This is the lower half of a toy car's closed axle case. The datum is the wheel axis at mid-car: x toward the car's middle, y along the axle, z up, mm. It meets the upper half at z 0.

It carries, on both sides:
- a motor, 20.1 dia with 15.1 flats above and below, at x 22, y 9.9 to 34.9
- an output shaft, about 10 dia, at x 0, leaving at y 51, with an 18.8 mm gear at y 16.2 to 20.6
- gear pins, 2 dia, shared by both sides: 19 long at x 13, z 0; 46.5 long at x 7.1, z −8.8, with 16.8 mm gears at y 1.4 to 4
- a suspension link at (38.4, 26, −3.2): a 5 mm gap and a 3.4 mm shoulder screw, 120 N in a knock.

Six 2 x 8 screws go up into the other half at (10.7, ±46.2), (36.6, ±11) and (−1.2, ±11.3). Stay above z −21.8 for ground clearance. Greased inside, grit outside. 200,000 a year.

The lowest gear decides the depth. It reaches z −17.2, so only there does the shell bulge into a sump, down to z −19.1. That keeps 2.7 mm above the limit.

ABS, injection moulded, 1.5 mm walls. Everything inside opens toward z 0, so this half closes over motors, pins and shafts in one straight move, and the mould draws the same way. Only the link screws' holes run across it, along y: a side core on each side forms them and draws outward. Cross walls form half of each journal and of the motor seats. The deep pin lies in a slot whose floor carries it.

Grit would enter at the seam. A tongue 1 mm high therefore laps inside the outer seam, at mid-car and along the shaft tubes. Short spigots round the six screw holes locate the upper half.

At each link a 5.2 mm lug takes the screw's thread and a 2 mm cheek supports its far end, so the 120 N does not hang on the thread alone. The cheek's hole widens outward, from 3.50 to 3.55 mm: a parallel one would drag on the side core, and this one still clears the 3.4 mm shoulder by 0.1 mm where it is narrowest.

The part in build123d (millimetres):

```python
"""Lower case, drawn upside down: z runs down from the parting."""

import functools
import itertools
import math
from build123d import *

WALL = 1.5
DRAFT = 1.0
PIN_D = 2.0  # steel gear pins
LEAD_IN = 0.3
CLEAR = 2.3
HEAD_ROOM = 4.3
WHEEL_PILOT = 2.05
TRACK = 144
X, Y, Z = Vector(1, 0, 0), Vector(0, 1, 0), Vector(0, 0, 1)
BOTH = (1, -1)
HUB_FACE = 14.4
MODULE = 0.5
CENTRE_PLAY = 0.05
STAGES = [(8, 28), (10, 32), (9, 36)]
CENTRES = [MODULE * (a + b) / 2 + CENTRE_PLAY for a, b in STAGES]
MOTOR_X = 22  # inboard of the axle
FIRST_X = MOTOR_X - CENTRES[0]
SECOND_X = (CENTRES[2] ** 2 - CENTRES[1] ** 2 + FIRST_X ** 2) / (2 * FIRST_X)
SECOND_DROP = math.sqrt(CENTRES[2] ** 2 - SECOND_X ** 2)
FINAL_IN = 16.2
FINAL_OUT = 20.6
FINAL_ROOM = 0.8
SECOND_END = 21
FIRST_PIN_L, SECOND_PIN_L = 19, 46.5
MOTOR_D = 20.1
MOTOR_FLATS = 15.1
MOTOR_CAN = 20
MOTOR_CAP = 5
MOTOR_BOSS = 6.1
MOTOR_TAIL = 10
MOTOR_FACE = 9.9
SHAFT_D, SHAFT_ROOT_D, THRUST_IN, THRUST_OUT = 9.6, 10.3, 15.4, 22.75  # the collars bear on the case's walls before the teeth can
SHAFT_END = TRACK / 2 - HUB_FACE
TUBE_R, TUBE_END = 8.3, 51
TUBE_RINGS = [0, 4, 8, 30.5, 34.5, 38.5, 42.5, 46.5]
BARREL_R, BARREL_END, STEP_H, STEP_END = 12, 35, 8.8, 43
HUMP_H = 15.5
HUMP_END = 19.5
BOSS_Y, BOSS_R = 18, 9.5
CASE_SCREWS, CASE_POST, LONG_SCREW_L = [(10.7, 46.2, 3.8), (36.6, 11, 2)], (-1.2, 11.3, 2), 8  # x, y and the thickness under the head: two pairs in ears, and a pair in posts between the shafts
JOURNAL_Y = 23.8
MOTOR_WALL_Y = 8.9
LINK_AXLE = Vector(38.4, 26, -3.2)
SHOULDER_L = 5
LINK_SHOULDER = 3.4
LINK_LUG = 5.2
LINK_CHEEK = 2
CUT, KEEP = Mode.SUBTRACT, Mode.INTERSECT


def lean(height, draft=DRAFT):
    return abs(height) * math.tan(math.radians(draft))


def outline(points, inset=0.0):
    """A face on XY through corners (x, y) or (x, y, radius), drawn in by inset."""
    if sum(a[0] * b[1] - a[1] * b[0] for a, b in zip(points, [*points[1:], points[0]])) < 0:
        points = points[::-1]
    corners = []
    for before, here, after in zip([points[-1], *points], points, [*points[1:], points[0]]):
        into, onward = (Vector(*here[:2]) - Vector(*before[:2])).normalized(), (Vector(*after[:2]) - Vector(*here[:2])).normalized()
        place = Vector(*here[:2]) + Z.cross(into + onward) * (inset / (1 + into.dot(onward)))
        radius = max(here[2] - math.copysign(1, into.cross(onward).Z) * inset, 0.3) if len(here) > 2 else 0
        corners.append((place, into, onward, radius))
    runs = []
    for place, into, onward, radius in corners:
        reach = radius * math.tan(math.radians(into.get_angle(onward)) / 2)
        runs.append((place - into * reach, place + onward * reach, into))
    edges = []
    for (start, end, into), (following, _, _) in zip(runs, [*runs[1:], runs[0]]):
        if (end - start).length > 1e-6:
            edges.append(Edge.make_tangent_arc(start, into, end))
        edges.append(Edge.make_line(end, following))
    return Face(Wire(edges))


def rectangle(x0, x1, y0, y1, radius=0):
    return [(x, y, radius) if radius else (x, y) for x, y in ((x0, y0), (x1, y0), (x1, y1), (x0, y1))]


def both_sides(points):
    """A symmetric outline from its half at positive y."""
    return [*points, *((p[0], -p[1], *p[2:]) for p in points[::-1] if p[1])]


def pad(points, z0, z1, inset=0.0, draft=DRAFT):
    """A plan outline at z0, extruded with draft to z1."""
    return Solid.make_loft([outline(points, inset).outer_wire().moved(Pos(Z=z0)), outline(points, inset + lean(z1 - z0, draft)).outer_wire().moved(Pos(Z=z1))], ruled=True)


def box(x0, x1, y0, y1, z0, z1):
    return Solid.make_box(abs(x1 - x0), abs(y1 - y0), abs(z1 - z0), Plane((min(x0, x1), min(y0, y1), min(z0, z1))))


def along_y(points, y0, y1, inset=0.0):
    """An outline (x, z), extruded from y0 to y1."""
    return Solid.extrude(Plane.XZ.offset(-y0) * outline(points, inset), Y * (y1 - y0))


def along_x(points, x0, x1, inset=0.0):
    """An outline (y, z), extruded from x0 to x1."""
    return Solid.extrude(Plane.YZ.offset(x0) * outline(points, inset), X * (x1 - x0))


def frame(at, axis):
    return Plane(Vector(at), z_dir=Vector(axis)).location


def turned(points, at=(0, 0, 0), axis=Z):
    """An outline (radius, height), revolved about an axis."""
    return Solid.revolve(Plane.XZ * outline(points), 360, Axis.Z).moved(frame(at, axis))


def peg(at, axis, d, length, draft=0.7):
    """A boss, or the core pin of a hole: d across at its root."""
    return turned([(0, 0), (d / 2, 0), (d / 2 - lean(length, draft), length), (0, length)], at, axis)


def pilot(at, axis, d, depth):
    """A cored hole for a tapping screw, from its mouth inward, with a lead-in."""
    return turned([(0, -0.2), (d / 2 + 0.3, -0.2), (d / 2 + 0.3, 0), (d / 2 + 0.03, 0.3), (d / 2 - 0.03, depth), (0, depth)], at, axis)


def shaft_radius(y):
    return (SHAFT_ROOT_D + (SHAFT_D - SHAFT_ROOT_D) * (y - THRUST_OUT) / (SHAFT_END - THRUST_OUT)) / 2


def case_lobe(profile, end, end_at_top, inset):
    """A side outline (x, z), run along the axle and ended with draft."""
    top = max(p[1] for p in profile)
    ends = [(end, 0), (end_at_top, top), (end_at_top - 0.5, top + 4)]
    with BuildPart() as lobe:
        add(along_y(both_sides(profile), -end - 1, end + 1, inset))
        add(along_x(both_sides([*((-y, z) for y, z in ends), *ends[::-1]]), -20, 45, inset), mode=KEEP)
    return lobe.part


@functools.cache
def case_body(upper, inset=0.0):
    """The skin of a case half, or with inset the room in it. Both halves are drawn with their dome up."""
    back, shoulder = MOTOR_X + BARREL_R, 12.6 if upper else 14
    with BuildPart() as body:
        add(turned(both_sides([(0, TUBE_END - inset + 0.15), (TUBE_R - inset, TUBE_END - inset - 0.1, 0.6)]), axis=Y))
        add(case_lobe([(-1, 0), (-0.5, 7), (8, BARREL_R - 0.4, 6), (back - 0.3, BARREL_R + 0.2, BARREL_R - 0.3), (back + 0.1, 0)], BARREL_END + 0.2, BARREL_END - 0.3, inset))
        add(case_lobe([(1, 0), (2, 6), (6, STEP_H, 3), (back - 0.9, STEP_H, 5), (back - 0.5, 0)], STEP_END, STEP_END - 0.6, inset))
        add(case_lobe([(-6.2, 0), (-5, shoulder, 3), (13, shoulder, 3), (18, 5), (18.5, 0)], 28, 24.6, inset))
        add(case_lobe([(-6.5, 0), (-5.4, 12.5), (-3.6, HUMP_H, 1), (3.4, HUMP_H, 1), (6.5, 9), (7, 0)], HUMP_END + 2, HUMP_END - 2.2, inset))
        for side in BOTH:
            dome = [(0, 3), (BOSS_R, 3), (BOSS_R, 9.3), (6.2, 10.2), (5.6, 11.4), (3.5, 11.7), (3.1, 12.6), (0, 12.9)]
            add(turned([(0, 2), (BOSS_R - inset, 2), (BOSS_R - inset, 9.3 - inset), (0, 11.4 - inset)] if inset else dome, (0, side * BOSS_Y, 0), -X))
        if upper:
            add(pad(rectangle(7, 20.5, -11.5, 11.5, 2), 14, 10.6 - inset, inset=-inset, draft=8), mode=CUT)
        else:
            reach = MODULE * STAGES[1][1] / 2 + 0.8 + WALL
            add(case_lobe([(SECOND_X - reach - 0.4, 0), (SECOND_X - reach, SECOND_DROP + reach, reach - 0.3), (SECOND_X + reach, SECOND_DROP + reach, reach - 0.3), (SECOND_X + reach + 0.4, 0)], 7, 6.3, inset))  # sump of the second gears
        add(box(-20, 45, -60, 60, -25, -bool(inset)), mode=CUT)
    return body.part


def bulkhead(x0, x1, y, thick=1.5):
    """A cross wall, thinnest at the parting."""
    return pad(rectangle(x0, x1, y - thick / 2, y + thick / 2), 0, 19.5, draft=-0.6)


def motor_outline(grow):
    """The can's section with play, as (x, z), opening toward the parting."""
    radius, flat = MOTOR_D / 2 + grow, MOTOR_FLATS / 2 + grow
    with BuildSketch(Plane.XZ) as section:
        with Locations((MOTOR_X, 0)):
            Circle(radius)
            Rectangle(3 * radius, 2 * flat, mode=KEEP)
    return section.sketch


def seat_mouth(x, width, y0, y1, z=0.0):
    """The lead-in of a seat into which a pin or a motor is lowered."""
    half = width / 2 + LEAD_IN
    return along_y([(x - half - 0.1, z - 0.1), (x - half + 0.6, z + 0.6), (x + half - 0.6, z + 0.6), (x + half + 0.1, z - 0.1)], y0, y1)


REAR_WALL_Y = MOTOR_FACE + MOTOR_CAN + MOTOR_CAP + 0.95


def case_half(upper):
    ring = turned([(7.5, -0.7), (TUBE_R + 0.45, -0.45), (TUBE_R + 0.45, 0.45), (7.5, 0.7)], axis=Y) & box(-10, 10, -2, 2, 0, 10)
    with BuildPart() as case:
        add(case_body(upper))
        with Locations(*[(0, y, 0) for y in sorted({side * y for y in TUBE_RINGS for side in BOTH})]):
            add(ring)
        add([pad(rectangle(x - 5, x + 2.8, side * y - 2.8, side * y + 2.8, 2.6), 0, LONG_SCREW_L - ear + 1.6 if upper else ear) for x, y, ear in CASE_SCREWS for side in BOTH])
        notches = [pad(rectangle(-12, -8.5, side * BOSS_Y + y - 0.6, side * BOSS_Y + y + 0.6), 11, math.sqrt(BOSS_R ** 2 - y * y) - 1) for y in (-5.7, -1.9, 1.9, 5.7) for side in BOTH]
        add([case_body(upper, WALL), *notches], mode=CUT)
        with BuildPart(mode=Mode.PRIVATE) as walls:
            add([bulkhead(3.5, FIRST_X + 3, 0), *(bulkhead(x0, x1, side * y) for side in BOTH for x0, x1, y in (
                (FIRST_X - 2.1, MOTOR_X + (0.5 if upper else 4.6), MOTOR_WALL_Y), (-12, 3.4, THRUST_IN - 1.15), (-12, 36, JOURNAL_Y), (MOTOR_X - 6.6, MOTOR_X + 6.6, REAR_WALL_Y)))])
            add([peg((CASE_POST[0], side * CASE_POST[1], 0), Z, 5 if upper else 6.4, HUMP_H, -0.6) for side in BOTH])
            for side in BOTH:  # over and under the second pin's ends
                y = side * (SECOND_END + 1.8)
                add(bulkhead(SECOND_X - 0.7, SECOND_X + 3, y, 2.6) if upper else pad(rectangle(SECOND_X - 2.4, SECOND_X + 2.4, y - 1.5, y + 1.5), SECOND_DROP - 1.2, 19, draft=-0.6))
            add(case_body(upper, WALL / 2), mode=KEEP)
            for side in BOTH:
                extrude(motor_outline(0.08).moved(Pos(Y=side * (MOTOR_FACE + 0.2))), MOTOR_CAN, dir=Y * side, mode=CUT)
        add(walls.part)
        seats = [peg((FIRST_X, -FIRST_PIN_L / 2 - 0.5, 0), Y, PIN_D + 0.04, FIRST_PIN_L + 1, 0), seat_mouth(FIRST_X, PIN_D, -FIRST_PIN_L / 2 - 0.5, FIRST_PIN_L / 2 + 0.5)]
        for side in BOTH:  # gear pocket, motor bosses and journals
            seats += [turned([(0, FINAL_IN - FINAL_ROOM - 0.2), (9.8, FINAL_IN - FINAL_ROOM), (9.8, FINAL_OUT + FINAL_ROOM), (0, FINAL_OUT + FINAL_ROOM + 0.2)], axis=Y * side),
                      peg((MOTOR_X, side * 7, 0), Y * side, MOTOR_BOSS + 0.1, 4, 0), peg((MOTOR_X, side * (REAR_WALL_Y - 1.5), 0), Y * side, MOTOR_TAIL + 0.2, 3, 0),
                      turned([(0, THRUST_OUT + 0.2), (shaft_radius(THRUST_OUT) + 0.1, THRUST_OUT + 0.2), (shaft_radius(TUBE_END + 1) + 0.1, TUBE_END + 1), (0, TUBE_END + 1)], axis=Y * side)]
            seats += [seat_mouth(MOTOR_X, d + 0.1, side * (y - 1), side * (y + 1)) for d, y in ((MOTOR_BOSS, MOTOR_WALL_Y), (MOTOR_D, JOURNAL_Y), (MOTOR_TAIL, REAR_WALL_Y))]
        add(seats, mode=CUT)
    return case.part


def pivot_lug(at, z0, side, inner, thick):
    """A lug across the pivot at, from inner outward in y, that stands on the height z0."""
    way = math.copysign(1, at.Z - z0)
    with BuildPart() as lug:
        add(along_y([(at.X - 3.5, z0), (at.X - 3, at.Z + way * 3, 2.8), (at.X + 3, at.Z + way * 3, 2.8), (at.X + 3.5, z0)], side * (inner - 1), side * (inner + thick + 1)))
        add(pad(rectangle(at.X - 5, at.X + 5, side * inner, side * (inner + thick)), z0, at.Z + way * 4, -lean(at.Z - z0, 0.6), 0.6), mode=KEEP)
    return lug.part


def clevis(at):
    """Where the lug and the cheek round a link's eye begin in y."""
    return [(abs(at.Y) - SHOULDER_L / 2 - LINK_LUG, LINK_LUG), (abs(at.Y) + SHOULDER_L / 2, LINK_CHEEK)]


def pivot_pilot(at, side, thick):
    return pilot((at.X, side * (abs(at.Y) - SHOULDER_L / 2), at.Z), Y * -side, WHEEL_PILOT, thick + 0.3)


def clevis_holes(at, side):
    return [pivot_pilot(at, side, LINK_LUG), peg(on_side(at, side), Y * side, LINK_SHOULDER + 0.04, SHOULDER_L, -0.7)]  # the cheek's hole widens outward, as its core draws


def on_side(at, side):
    return Vector(at.X, side * abs(at.Y), at.Z)


pivot, inside = Vector(LINK_AXLE.X, LINK_AXLE.Y, -LINK_AXLE.Z), WALL - TUBE_R
screws = [(x, side * y, 0) for x, y, _ in (*CASE_SCREWS, CASE_POST) for side in BOTH]
seat = [(SECOND_X - 1.15, -1), (SECOND_X - 1.02, SECOND_DROP + 1.02, 1), (SECOND_X + 1.02, SECOND_DROP + 1.02, 1), (SECOND_X + 1.15, -1)]  # of the second pin
tongue = [(inside - 0.4, 0), (inside + 0.12, 0), (inside + 0.25, -1), (inside + 1, -1), (inside + 1.1, 4), (inside - 0.4, 3.4)]  # laps the outer seam
with BuildPart() as case:
    add(case_half(False))
    with BuildPart(mode=Mode.PRIVATE) as lugs:
        for (inner, thick), side in itertools.product(clevis(pivot), BOTH):
            add([pivot_lug(pivot, 0, side, inner, thick), pad(rectangle(MOTOR_X + 7, pivot.X, side * (inner + thick / 10), side * (inner + thick * 0.9)), 0, 5.6)])
        add(case_body(False, WALL / 2), mode=CUT)
    add([*lugs.solids(), *(peg(at, -Z, 3.65, 0.5, 3) for at in screws)])  # spigots that locate the upper half
    add([along_y(tongue, -4.5, 4.5), *(along_y(tongue, side * (BOSS_Y + BOSS_R + 1), side * (TUBE_END - 2.5)) for side in BOTH)])
    holes = [along_y(seat, -SECOND_PIN_L / 2 - 0.2, SECOND_PIN_L / 2 + 0.2), seat_mouth(SECOND_X, 2.3, -1, 1), *(peg(Vector(at) - Z, Z, CLEAR - 0.1, 5, 0) for at in screws)]
    for side in BOTH:
        holes += [*clevis_holes(pivot, side), peg(on_side(Vector(CASE_POST), side), Z, HEAD_ROOM - 0.2, HUMP_H, -0.6),
                  seat_mouth(SECOND_X, 2.1, side * SECOND_END, side * (SECOND_PIN_L / 2 - 0.3), SECOND_DROP - 1.2)]
    add(holes, mode=CUT)

result = case.part
```
